This is the shaft of a toy boxer's left shoulder: a fixed ball inside the trunk pushes it round, and it turns the arm outside through 95°. Measured inward from the outer end of its bush, the bush is 9.4 mm long and 5.3 across at the inner end, with a bore of 3.48 there that narrows outward by 0.5° a side. The ball is 2.4 mm across; as seen from the shaft, its centre keeps to one plane through the axis, from 2.8 mm off the axis at 11.1 deep to 7.7 off at 13.9 deep, and it presses with up to 5 N. A return spring's 0.25 mm leg arrives 9.1 deep, leaving a coil of 6 mm mean diameter, and the arm's hub has a 2.52 mm square socket with corners rounded to 3.22, running from 0.1 to 1.5 outside the bush. At 14 deep, the lower rim of the toy's neck stands 8.35 mm off the axis. Pulled forward by a child, the arm must swing free. 200,000 a year.

The ball may only push, so it gets a flat paddle on one side and nothing on the other. When a child pulls the arm forward, the paddle simply leaves the ball. Its face lies 1.2 mm off the axis, the ball's radius, so the force is always square to it. The paddle is 1.5 mm thick and thins to 0.9 at its tip, 7.7 mm out. Where the ball comes closest, its surface is 1.6 mm from the axis, so I cut the web back to a core of 1.3 mm radius.

Moulded acetal slides well and lets paddle, shaft and key be one piece, drawn along the axis. The journal starts at 3.4 mm and has the bush's own taper, so the play stays 0.08 mm along its whole length. A 1.2 mm peg, 4.1 mm from the axis, takes the spring's leg. The 2.5 mm square key turns the arm, and a 1.1 mm pilot in its end takes the screw that holds the hub.

The model, in build123d:

```python
"""Arm lever left. The shoulder's shaft. Seen from the shaft, the ball keeps to the xz plane and only pushes the paddle, so an arm that is pulled forward swings free.
z runs outward along the axis, from 0.1 mm inside the bush's outer end."""

import math
from build123d import *

DRAFT = 1.0
PILOT = 1.1
CAM_BALL_D = 2.4
JOURNAL_D = 3.4
KEY_D = 3.2
KEY_FLATS = 2.5
KEY_END = 1.6
BARREL_D = 5.3
PADDLE = [(-3, -9.4), (4.6, -9.4), (7.7, -12.8), (7.7, -14.1), (6, -13.4), (3, -12), (0, -11.3), (-3, -11.3)]  # radius, place
PADDLE_T, PADDLE_TIP, WEB_CORE_R = 1.5, (6, 0.9), 1.3  # the tip: where it starts to thin, so as to pass the neck, and to what
SPRING_PEG_R = 4.1
SPRING_PEG_AT = 45
SPRING_PEG_END = -8.1
SPRING_PEG_D = 1.2
LOBE_R = 0.9
HUB = [(4.4, 0.2), (4.4, 1.4), (3.6, 3.0), (3.0, 3.6)]  # radius, place
SPOT = {"X": lambda u, v, w: Vector(w, u, v), "Y": lambda u, v, w: Vector(u, w, v), "Z": lambda u, v, w: Vector(u, v, w)}
SUBTRACT = Mode.SUBTRACT
INTERSECT = Mode.INTERSECT


def sin(a):
    return math.sin(math.radians(a))


def cos(a):
    return math.cos(math.radians(a))


def tan(a):
    return math.tan(math.radians(a))


def polar(r, a, about=(0, 0)):
    return about[0] + r * cos(a), about[1] + r * sin(a)


def inset(outline, by):
    """A polygon with its sides moved inward."""
    sides = list(zip(outline, outline[1:] + outline[:1]))
    hand = math.copysign(1, sum(a[0] * b[1] - b[0] * a[1] for a, b in sides))
    normals = [Vector(a[1] - b[1], b[0] - a[0]).normalized() * hand for a, b in sides]
    mitres = [(m + n) / (1 + m.dot(n)) for m, n in zip(normals[-1:] + normals, normals)]
    return [(u + by * m.X, v + by * m.Y) for (u, v), m in zip(outline, mitres)]


def between(lower, upper):
    """The flat-faced solid between two polygons with parallel sides."""
    flanks = [[lower[k - 1], lower[k], upper[k], upper[k - 1]] for k in range(len(lower))]
    return Solid(Shell([Face(Wire.make_polygon(corners)) for corners in (lower, upper, *flanks)]))


def prism(axis, outline, start, end, draft=0.0):
    """An outline drawn along an axis; with draft it narrows toward its end."""
    far = inset(outline, abs(end - start) * tan(draft))
    return between([SPOT[axis](*p, start) for p in outline], [SPOT[axis](*p, end) for p in far])


def block(axis, us, vs, start, end, draft=0.0):
    return prism(axis, [(us[0], vs[0]), (us[1], vs[0]), (us[1], vs[1]), (us[0], vs[1])], start, end, draft)


def around(middle, size):
    return middle - size / 2, middle + size / 2


def rod(axis, at, d, start, end, draft=0.0):
    """A boss, peg or hole of diameter d at its start; with draft it narrows toward its end."""
    plane, long = Plane(SPOT[axis](*at, start), z_dir=SPOT[axis](0, 0, end - start)), abs(end - start)
    return Solid.make_cone(d / 2, d / 2 - long * tan(draft), long, plane) if draft else Solid.make_cylinder(d / 2, long, plane)


def turned(profile):
    """A profile of (radius, z) revolved about z."""
    with BuildPart() as part:
        with BuildSketch(Plane.XZ):
            with BuildLine():
                Polyline(profile, close=True)
            make_face()
        revolve(axis=Axis.Z)
    return part.part.solid()


def peg(axis, at, d, start, end, lead=0.25):
    """A peg with a lead-in at its end."""
    long = abs(end - start)
    return Plane(SPOT[axis](*at, start), z_dir=SPOT[axis](0, 0, end - start)) * turned([(0, 0), (d / 2, 0), (d / 2, long - lead), (d / 2 - lead, long), (0, long)])


def bore(axis, at, d, mouth, floor, lead=0.2):
    """A hole with a lead-in at its mouth."""
    long = abs(floor - mouth)
    return Plane(SPOT[axis](*at, mouth), z_dir=SPOT[axis](0, 0, floor - mouth)) * turned([(0, -0.01), (d / 2 + lead + 0.01, -0.01), (d / 2, lead), (d / 2, long), (0, long)])


def journal(play, end):
    return rod("Z", (0, 0), JOURNAL_D + play, PADDLE[0][1], end, DRAFT / 2)


def square_key(play, start):
    return (rod("Z", (0, 0), KEY_D + play, start, KEY_END) & block("Z", around(0, KEY_FLATS + play), around(0, KEY_FLATS + play), start, KEY_END)).solid()


web, face, r = PADDLE[0][1], -CAM_BALL_D / 2, BARREL_D / 2
spot, (end, tip) = polar(SPRING_PEG_R, -SPRING_PEG_AT), PADDLE[3]
with BuildPart() as lever:
    with BuildSketch(Plane.XY.offset(tip)):
        Circle(r)
        with Locations((-0.3, face - 0.2)):
            Rectangle(2 * r, 2 * r, align=Align.MIN, mode=SUBTRACT)  # the ball's way
        Circle(WEB_CORE_R)
        with Locations(spot):
            Circle(LOBE_R)
    extrude(amount=web - tip)
    add(prism("Z", [(0, face), (0, face - PADDLE_T), (PADDLE_TIP[0], face - PADDLE_T), (end, face - PADDLE_TIP[1]), (end, face)], tip, web, DRAFT / 2))
    add(prism("Y", PADDLE, -5, 5), mode=INTERSECT)
    add([journal(0, HUB[0][1]), square_key(0, 0)])
    add(peg("Z", spot, SPRING_PEG_D, web, SPRING_PEG_END, 0.1))
    add(bore("Z", (0, 0), PILOT, KEY_END, KEY_END - 5), mode=SUBTRACT)

result = lever.part
```
